- This piece tilts in a robot's forearm fork and holds the last motor and reducer, which turn the tool.
- Datum: tilt axis at the fork's middle; x toward the tool, y left.
- Fork: cheeks at y ±29, root 46.5 behind the axis. Tilt ±120°; buffers in the root, 4 high, take it just beyond.
- Left: tilt reducer's output face at y 23, 31 across, eight M3 on 23, with a 14 mm spigot 2.8 long. The reducer's body is 42.5 across.
- Right: ball bearing 30 x 37 x 4, from y -28 to -24. A 4.2 mm harness enters through it. A 4 mm gauge pin passes the right cheek into the hub, 26.5 behind the axis, to master the tilt at 0°.
- Front: tool reducer's flange at x 44, 52 across, four M2.5 and two 2 mm dowels on 48.
- Motor behind that flange: 38 square, 48 over its corners, 66 long.
- Load: 135 N at 75 ahead (10 N m); tilt drive's peak 16 N m.
- Indoors, IP40; 3,000 a year.

Motor, reducer and bearing crowd a hub that must fit between cheeks 58 mm apart. I make it 56 mm wide, which leaves 1 mm a side.

The inside is a 40 mm square room with 8 mm corners. It measures about 50 mm across its corners, so the motor's 48 mm pass. Round the tilt axis it widens into a drum 59 mm across and 40 mm wide. One sand core forms it, in an A356 gravity die casting.

On the left only 3 mm of web remain between the motor's room and the tilt reducer's output. Screw heads standing on that web would hit the motor, which is 1 mm away, so the eight screws are countersunk.

The bearing's seat and the bore for the reducer's spigot are both cut from the right in one clamping, so the tilt axis is straight. The opening behind the bearing also lets the harness in.

From the hub the form narrows to a round nose, about 55 mm across, whose milled face takes the tool reducer and its dowels.

CAD program (CadQuery, mm):

```python
"""Wrist housing."""

import math
import cadquery as cq

DRAFT = 2
WRIST_FACE = 44
WRIST_ROWS = (
    (0, -36.5, 36.5, 29.5, 6, 6, 6, 88),
    (14, -34.5, 34.5, 29.5, 8, 8, 8, 88),
    (28, -29.5, 29.5, 28.4, 20, 20, 20, 85),
    (38, -27.6, 27.6, 27.6, 26.4, 26.4, 26.4, 82),
    (WRIST_FACE + 3, -27.5, 27.5, 27.5, 26.8, 26.8, 26.8, 82),
)
WRIST_ANGLES = (6, 30, 55)
ROW_STEP = 7
M25_PITCH = 0.45
M3_CLEAR = 3.4
M3_SUNK_HEAD = 6.72  # ISO 10642
A6_SERVO_LENGTH = 66
A5_GEAR_BODY, A5_GEAR_LENGTH, A5_GEAR_OUT = 42.5, 25, 31
A5_GEAR_PCD, A5_GEAR_COUNT = 23, 8
A5_OUTPUT_SPIGOT = 14
A5_FLANGE_END = 12  # flat size 14 unit, 55 x 25
A6_FLANGE_PCD = 48
BEARING_OUTER, BEARING_WIDTH = 37, 4  # 6706
BEARING_SHOULDER = 34.5
A5_SEAT = 36
WRIST_HUB, WRIST_ROOM = 28, 40
CAP_SKEW = 12
A6_DOWEL_D, A6_DOWEL_LENGTH = 2, 8  # the unit has a hole for the first and a radial slot for the second
GAUGE = 4
GAUGE_DEPTH = 4
A5_GAUGE = (26.5, 180)
A5_OUTPUT = A5_SEAT + A5_FLANGE_END - A5_GEAR_LENGTH
WRIST_WEB = WRIST_ROOM / 2


def section(at, back, front, half, *curve):
    """A link's cross-section: tangent arcs for face, knuckle, bevel, corner and crowned side, drafted from y = 0."""
    *radii, crown = curve
    turns = [math.radians(a) for a in (DRAFT, *WRIST_ANGLES, crown, 90)]
    runs = [cq.Vector(math.cos(b) - math.cos(a), math.sin(b) - math.sin(a)) for a, b in zip(turns, turns[1:])]
    depth, centre = (front - back) / 2, (front + back) / 2
    rest = cq.Vector(-depth, half) - sum((run * r for run, r in zip(runs[1:], radii)), cq.Vector())
    span = runs[0].cross(runs[-1]).z
    radii = (rest.cross(runs[-1]).z / span, *radii, runs[0].cross(rest).z / span)
    quarter = [cq.Vector(depth, 0)]
    for r, a, b in zip(radii, turns, turns[1:]):
        hub = quarter[-1] - cq.Vector(math.cos(a), math.sin(a)) * r
        quarter += [hub + cq.Vector(math.cos(t), math.sin(t)) * r for t in ((a + b) / 2, b)]
    flank = [(p.x, p.y) for p in quarter[:-2]]
    side = [*flank, (0, half), *((-x, y) for x, y in flank[::-1])]
    outline = side + [(x, -y) for x, y in side[-2::-1]]
    points = [cq.Vector(at, -y, centre + x) for x, y in outline]
    return cq.Wire.assembleEdges(
        [cq.Edge.makeThreePointArc(*points[k:k + 3]) for k in range(0, len(points) - 1, 2)]
    )


def evened(rows):
    """Rows at even steps, on curves that pass through the given ones, start and end level, and never overshoot."""
    rates = [[(v - u) / (b[0] - a[0]) for u, v in zip(a, b)] for a, b in zip(rows, rows[1:])]
    level = [1] + [0] * (len(rows[0]) - 1)
    slopes = [level, *([2 * p * q / (p + q) if p * q > 0 else 0 for p, q in zip(a, b)] for a, b in zip(rates, rates[1:])), level]
    length = rows[-1][0] - rows[0][0]
    count, out = math.ceil(length / ROW_STEP), []
    for i in range(count + 1):
        at = rows[0][0] + length * i / count
        k = max(n for n in range(len(rows) - 1) if rows[n][0] <= at)
        h = rows[k + 1][0] - rows[k][0]
        t = (at - rows[k][0]) / h
        out.append([(1 + 2 * t) * (1 - t) ** 2 * a + t * (1 - t) ** 2 * h * p + t * t * (3 - 2 * t) * b + t * t * (t - 1) * h * q
                    for a, b, p, q in zip(rows[k], rows[k + 1], slopes[k], slopes[k + 1])])
    return out


def wrist_outside():
    """The outer body, lofted through its rows and closed by a barrel about the hub's axis."""
    sections = [section(*row) for row in evened(WRIST_ROWS)]
    upper = cq.Solid.makeBox(100, 100, 50, cq.Vector(-50, -50, 0))
    half_face = cq.Face.makeFromWires(sections[0]).intersect(upper).Faces()[0]
    barrel = cq.Solid.revolve(half_face, 180, cq.Vector(0, 0, 0), cq.Vector(0, -1, 0))
    return cq.Workplane(obj=cq.Solid.makeLoft(sections)).union(cq.Workplane(obj=barrel))


def wrist_cores():
    """The room inside."""
    barrel = cq.Workplane("XZ", origin=(-1, 0, 0)).circle(59 / 2).extrude(WRIST_ROOM / 2, both=True)
    return (
        cq.Workplane("YZ", origin=(WRIST_FACE - A6_SERVO_LENGTH - 1.5, 0, 0))
        .rect(WRIST_ROOM, WRIST_ROOM)
        .extrude(A6_SERVO_LENGTH + 6)
        .edges("|X")
        .fillet(8)
        .union(barrel)
    )


def blind_hole(d, depth, core, past):
    """A tapped or reamed hole down from the origin, with the drilled core that runs past it."""
    tip = past + core * math.tan(math.radians(20))
    profile = [(0, 0), (d / 2, 0), (d / 2, -depth), (core, -depth), (core, -past), (0, -tip)]
    return cq.Workplane("XZ").polyline(profile).close().revolve(360, (0, 0, 0), (0, 1, 0)).val()


left = cq.Workplane("ZX", origin=(0, WRIST_HUB, 0))
right = cq.Workplane("XZ", origin=(0, -WRIST_HUB, 0))
web = cq.Workplane("XZ", origin=(0, WRIST_WEB, 0))
nose = cq.Workplane(cq.Plane((WRIST_FACE, 0, 0), (0, 0, 1), (1, 0, 0)))

# hub faces and nose
faced = cq.Workplane("XY").box(100, 2 * WRIST_HUB, 100).translate((WRIST_FACE - 50, 0, 0))
body = wrist_outside().intersect(faced).cut(wrist_cores())

# reducer room, output face and spigot bore
body = (
    body.cut(left.circle((A5_GEAR_BODY + 1) / 2).extrude(-(WRIST_HUB - A5_OUTPUT - 1)))
    .cut(left.circle((A5_GEAR_OUT + 1) / 2).extrude(-(WRIST_HUB - A5_OUTPUT)))
    .cut(web.circle(A5_OUTPUT_SPIGOT / 2).extrude(-(A5_OUTPUT - WRIST_WEB + 0.5)))
)

# cable opening and bearing seat
body = (
    body.cut(right.circle(BEARING_SHOULDER / 2).extrude(-(BEARING_WIDTH + 5)))
    .cut(right.circle(BEARING_OUTER / 2).extrude(-BEARING_WIDTH))
    .faces("<Y")
    .edges(cq.selectors.RadiusNthSelector(0))
    .chamfer(0.4)
)

# output screws
body = (
    body.copyWorkplane(web)
    .polarArray(A5_GEAR_PCD / 2, 0, 360, A5_GEAR_COUNT)
    .cskHole(M3_CLEAR, M3_SUNK_HEAD, 90, A5_OUTPUT - WRIST_WEB + 0.5)
)

# mastering hole, reducer threads and reducer dowels
gauge_hole = blind_hole(GAUGE, GAUGE_DEPTH, GAUGE / 2 - 0.1, GAUGE_DEPTH + 1)
thread = blind_hole(2.5, 7.5, (2.5 - M25_PITCH) / 2, 7.5 + 3 * M25_PITCH)
dowel = blind_hole(A6_DOWEL_D, A6_DOWEL_LENGTH / 2, A6_DOWEL_D / 2 - 0.1, A6_DOWEL_LENGTH / 2 + 1)

result = (
    body.copyWorkplane(right)
    .polarArray(*A5_GAUGE, 360, 1)
    .cutEach(lambda loc: gauge_hole.moved(loc), True)
    .copyWorkplane(nose)
    .polarArray(A6_FLANGE_PCD / 2, CAP_SKEW, 360, 4)
    .cutEach(lambda loc: thread.moved(loc), True)
    .copyWorkplane(nose)
    .polarArray(A6_FLANGE_PCD / 2, -CAP_SKEW, 360, 2)
    .cutEach(lambda loc: dowel.moved(loc), True)
)
```
